Someone reading a power strip's display presses this with a fingertip, and it passes the press to a small switch on the board behind.
- Steel face 1.21 mm thick with a 0.5 mm film on it; both have a 13.3 mm round hole.
- Switch on the hole's axis: plunger 3.5 mm in diameter, its tip 4.2 mm behind the front of the steel. The switch's housing begins 7.7 mm behind it.
- Travel 0.25 mm at 3.5 N. The switch returns the plunger itself.
- It must stand out far enough to be felt, must not rub in the hole, and must not come out forwards.
- It goes on to the plunger before the board is fitted from behind.
- Indoors at up to 45 °C, next to mains equipment.
- 10,000 a year.

The switch already guides and returns its plunger, so the button needs no spring or guide of its own: it rides on the plunger. A hub inside grips the last 2.5 mm of it with a bore 0.1 mm undersize. The hub ends 1 mm short of the switch's housing, which leaves 0.75 mm when pressed.

A closed hub would grip too hard. Its ring would be stretched by 0.1 / 3.4 = 2.9%, where PC-ABS should carry no more than about 1% for good, so it would crack or creep loose. Pushing it on would also take about 100 N, which can crush the switch. So the hub has two crossed slots, 0.8 mm wide at its end, from there up to the cap's roof. Its four fingers bend out by 0.05 mm each over 4.3 mm, a strain of about 0.6%, and go on with a few newtons.

The cap is 12.5 mm in diameter, so it has 0.4 mm of air all round in the hole. It stands 0.8 mm out of the film, and still 0.55 mm when pressed. A 14.9 mm flange behind the face keeps it from coming out, with 0.4 mm of play so that it doesn't touch at rest.

It is moulded in flame-retardant PC-ABS. The cap is hollow with 1.2 mm walls, since a solid one would sink on the face that people see. Sides and hub are tapered for release, and the front edge has a 0.5 mm radius for the finger.

CAD program (OpenSCAD, mm):

```openscad
// Button.

$fn = 96;

SHEET = 1.21;
DRAFT = 0.5;
FILM = 0.5;
BUTTON_D = 12.5;
BUTTON_PROUD = FILM + 0.8;
BUTTON_WALL = 1.2;
BUTTON_PLAY = 0.4;
PLUNGER_D = 3.5;
PLUNGER_GRIP = 2.5;
HUB_SLOT = 0.8;
SWITCH_H = 7;
DISPLAY_STANDOFF = 10;
BUTTON_BACK = -SHEET - BUTTON_PLAY - BUTTON_WALL;

FACE_DRAFT = 1;
FACE_FILLET = 0.5;
eps = 0.01;

roof = BUTTON_PROUD - BUTTON_WALL;
plunger = SWITCH_H - (SHEET + DISPLAY_STANDOFF);
face_slope = tan(FACE_DRAFT);

module button() {
    flange_r = BUTTON_D / 2 + 1.2;  // the flange behind the face
    flange_top = BUTTON_BACK + BUTTON_WALL;
    top_r = BUTTON_D / 2 - (BUTTON_PROUD - flange_top) * face_slope;
    // centre of the fillet, tangent to the drafted side and the top
    fillet_x = top_r + FACE_FILLET * face_slope - FACE_FILLET / cos(FACE_DRAFT);
    fillet_z = BUTTON_PROUD - FACE_FILLET;
    steps = 24;

    rotate_extrude()
        polygon(concat(
            [
                [0, BUTTON_BACK],
                [flange_r, BUTTON_BACK],
                [flange_r, flange_top],
                [BUTTON_D / 2, flange_top]
            ],
            [
                for (i = [0 : steps])
                    let (a = FACE_DRAFT + (90 - FACE_DRAFT) * i / steps)
                    [fillet_x + FACE_FILLET * cos(a), fillet_z + FACE_FILLET * sin(a)]
            ],
            [[0, BUTTON_PROUD]]
        ));
}

module cavity() {
    cavity_r = BUTTON_D / 2 - BUTTON_WALL;
    depth = roof - BUTTON_BACK;

    translate([0, 0, BUTTON_BACK - eps])
        cylinder(
            h = depth + eps,
            r1 = cavity_r + eps * face_slope,
            r2 = cavity_r - depth * face_slope
        );
}

// the hub that grips the plunger
hub_r = PLUNGER_D / 2 + 0.9;
bore_r = PLUNGER_D / 2 - 0.3;
grip_r = PLUNGER_D / 2 - 0.05;
hub_end = plunger - PLUNGER_GRIP;
slope = tan(DRAFT);

module hub() {
    bore_top_r = bore_r - (roof - plunger) * slope;

    // the top sinks into the roof by eps
    rotate_extrude()
        polygon([
            [bore_top_r, roof],
            [bore_top_r, roof + eps],
            [hub_r, roof + eps],
            [hub_r, roof],
            [hub_r - (roof - hub_end) * slope, hub_end],
            [grip_r, hub_end],
            [grip_r, plunger],
            [bore_r, plunger]
        ]);
}

// two crossed slots part the hub into four fingers, which spring on to the plunger
module slot() {
    bottom = hub_end - eps;
    top = roof + 2 * eps;
    bottom_y = HUB_SLOT / 2 + eps * slope;
    top_y = HUB_SLOT / 2 - (top - hub_end) * slope;

    rotate([90, 0, 90])
        linear_extrude(height = 2 * hub_r + 1, center = true)
            polygon([
                [-bottom_y, bottom],
                [bottom_y, bottom],
                [top_y, top],
                [-top_y, top]
            ]);
}

union() {
    difference() {
        button();
        cavity();
    }
    difference() {
        hub();
        for (a = [0, 90])
            rotate([0, 0, a])
                slot();
    }
}
```
